- This part joins an upright of a cleaning robot's upper frame to the chassis, so that the frame can be taken off.
- Datum: the upright's axis. The upright is steel box tube, 20 × 20 × 1.5 mm.
- Under it lies a chassis rail, 20 mm wide, running fore and aft.
- Two M6 socket screws with 12 mm washers go down through the rail into threads in the chassis plate under it, 28 mm ahead of the axis and 28 mm behind it.
- At the front uprights a battery tray begins 41 mm behind the axis.
- Load: 350 N down from tanks and covers; 250 N up when someone leans on the machine.
- All four uprights belong to one welded frame and must fit their eight screws together.
- Needed: 400 a year, in a damp place.

A flat plate under the tube does this job. It is laser cut from 4 mm S235, welded to the upright and powder coated with the frame.

At 26 mm it is 6 mm wider than the tube, which leaves 3 mm each side for the weld. Its length of 78 mm holds both screws and stops 2 mm short of the tray. Between washer and tube there are 12 mm for the weld bead.

The holes are 7.5 mm for M6. That play lets a frame that has moved in welding still go onto eight fixed threads.

With 250 N of lift, each screw holds 125 N at 18 mm from the tube: 2.3 N m on a 26 × 4 mm section, or 32 MPa.

The model, in FreeCAD:

```python
"""Post foot."""

import FreeCAD as App
import Part
from FreeCAD import Vector

SIDES = (1, -1)  # behind and ahead of the upright's axis
PLATE = 4  # thickness of the steel plate
TUBE = 20
POST_SCREW_REACH = 28


def oblong(w, h, r, t):
    """A plate w by h, centred on the origin, with corners of radius r and thickness t."""
    plate = Part.makeBox(w, h, t, Vector(-w / 2, -h / 2, 0))
    corners = [
        e for e in plate.Edges
        if abs(e.Vertexes[0].Z - e.Vertexes[-1].Z) > t / 2
    ]
    return plate.makeFillet(r, corners)


t = PLATE
holes = [(0, v * POST_SCREW_REACH, 7.5) for v in SIDES]

piece = oblong(TUBE + 6, 2 * POST_SCREW_REACH + 22, 4, t)
for u, v, d in holes:
    piece = piece.cut(Part.makeCylinder(d / 2, t + 2, Vector(u, v, -1)))

result = piece
Part.show(result)
```
